Please design the face of a 19-inch, 1U patch panel, 482.6 x 43.65 mm, with M6 rack slots on 465.1 x 31.75. It carries the whole 1.6 kg unit and a 75 N pull on any port.

Measure x from the middle, y back from the front face, z up from the lower edge. Three rows of jacks, each 126.8 wide and 13.6 high, come through flush at x = 0 and ±135.2, centred at z = 21. A steel tray lies against the back below the jacks, with end tabs at x = 201 to 216. Earthing springs press on the back at z = 34. The cover's sprung lip, 419.6 wide, pushes upward with 2 N at x = ±67.6, y = 9.4, z = 42.15, and needs something to push against. The cover's top rises behind that from y = 14.3, between side wings 421.6 apart.

Only ports and rack screws may show. Dry indoor use, 50,000 a year.

The face needs clean openings, flat ears and a ledge for the cover, all of which one sheet can give. I choose 1.5 mm galvanised steel from a progressive die. The tray is spot welded on behind, so no fastener shows, and the front is powder coated afterwards. The back is masked, because the earthing springs need bare metal.

Each window is 127.8 x 14.6 mm, which leaves about 0.5 mm round a row of jacks. Three windows rather than one keep two 7.4 mm webs that tie the upper and lower bands together.

The top edge folds back into a flange 14 mm deep with its underside at 42.15, where the cover's lip presses. It is 420 mm wide, 0.8 mm short of the cover's wings at each end, and stops well before the rack rails, so the ears stay flat. The inside bend radius is 1.5 mm, one thickness. If the bend ran straight into the ears at x = ±210 with no gap, folding would tear the sheet there. So each end has a relief notch 1.5 mm wide, cut into the ear from x = 210 to 211.5 and from the top edge down to z = 39.9, which is 0.75 mm below the bend. The rack slots are 10.5 x 7 mm.

The model, in OpenSCAD:

```openscad
// Front plate.

$fn = 96;

T = 1.5;  // thickness
R = 1.5;  // inside bend radius
BEND = R + T;
RELIEF = T / 2;  // how far a relief notch reaches past the bend
RELIEF_W = T;    // width of a relief notch
PANEL_W = 482.6;
PANEL_H = 43.65;
PANEL_R = 2;
RACK_X = 465.1;
RACK_Z = 31.75;
SLOT_L = 10.5;
SLOT_W = 7;
WINDOW_W = 127.8;
WINDOW_H = 14.6;
WINDOW_Z = 21;
WINDOW_R = 0.5;
FLANGE_W = 420;
FLANGE_D = 14;
GROUP_PITCH = 135.2;
GROUPS = [-GROUP_PITCH, 0, GROUP_PITCH];
eps = 0.01;

// Points of an arc about the centre of the bend
function bend_arc(r, from, to, steps = $fn / 4) = [
    for (i = [0 : steps])
        let (a = from + (to - from) * i / steps)
        [BEND + r * cos(a), PANEL_H - BEND + r * sin(a)]
];

// The x-z plane at depth y; it extrudes toward the front.
module at_y(y) {
    translate([0, y, 0])
        rotate([90, 0, 0])
            linear_extrude(T)
                children();
}

module rounded_rect(w, h, r) {
    offset(r = r)
        square([w - 2 * r, h - 2 * r], center = true);
}

module panel() {
    translate([0, PANEL_H / 2])
        rounded_rect(PANEL_W, PANEL_H, PANEL_R);
}

// The flange fills all of this notch but a relief at each end
module notch() {
    translate([-FLANGE_W / 2 - RELIEF_W, PANEL_H - BEND - RELIEF])
        square([FLANGE_W + 2 * RELIEF_W, BEND + RELIEF + eps]);
}

module slots() {
    for (x = [-RACK_X / 2, RACK_X / 2], z = [-RACK_Z / 2, RACK_Z / 2])
        translate([x, PANEL_H / 2 + z])
            hull()
                for (side = [-1, 1])
                    translate([side * (SLOT_L - SLOT_W) / 2, 0])
                        circle(d = SLOT_W);
}

module windows() {
    for (x = GROUPS)
        translate([x, WINDOW_Z])
            rounded_rect(WINDOW_W, WINDOW_H, WINDOW_R);
}

module flange() {
    rotate([90, 0, 90])
        linear_extrude(FLANGE_W, center = true)
            polygon(concat(
                [[0, PANEL_H - BEND - T]],
                bend_arc(BEND, 180, 90),
                [[FLANGE_D, PANEL_H], [FLANGE_D, PANEL_H - T]],
                bend_arc(R, 90, 180),
                [[T, PANEL_H - BEND - T]]
            ));
}

union() {
    at_y(T)
        difference() {
            panel();
            notch();
            slots();
            windows();
        }
    flange();
}
```
